Hot oil comes back into a small hydraulic tank right beside the suction strainer. We want it to take the long way round, to lose air and heat first. One per tank, 120 a year.

Inside, the welded steel tank is 574 long and 363 wide. Take x from the right end wall, y from the lengthwise middle, and z from the inner floor. All ports in question are in the right wall. The strainer, centred at y = -150, is 54 wide and reaches to about x = 190. The return filter is at y = 10, 72 in diameter and about 165 long. A relief pipe comes in at y = -40.

The oil stands at z = 101 when filled and at 89 when running. The pump draws 24 l/min. The tank doesn't move.

A plain upright plate between suction and return does it. It starts at the right wall and stops short of the left one, so the oil must run along it, round its end and back.

At y = -65 it passes between the strainer and the relief pipe. It is 430 long, well past both strainer and filter, and leaves a gap of 144 at the left. With 89 of oil, that gap is 12,800 mm². At 24 l/min the oil passes it at about 31 mm/s, slow enough not to starve the suction.

The plate is 105 high. That is 4 above the oil at its fullest, so nothing spills over the top, while air passes freely above.

It carries almost no load, so 2.28 sheet in S235 is ample and welds well to the floor. It is a laser blank with 6 mm corner radii, and has no holes or folds.

CAD program (CadQuery, mm):

```python
"""Tank baffle, drawn lying flat: its length is along X and its height along Y.

The origin is the middle of the face toward the return, which stands at y = -65 in the tank.
"""

import cadquery as cq

GA13 = 2.28
BAFFLE_H = 105
BAFFLE_L = 430
r = 6

result = cq.Workplane("XY").rect(BAFFLE_L, BAFFLE_H).extrude(GA13).edges("|Z").fillet(r)
```
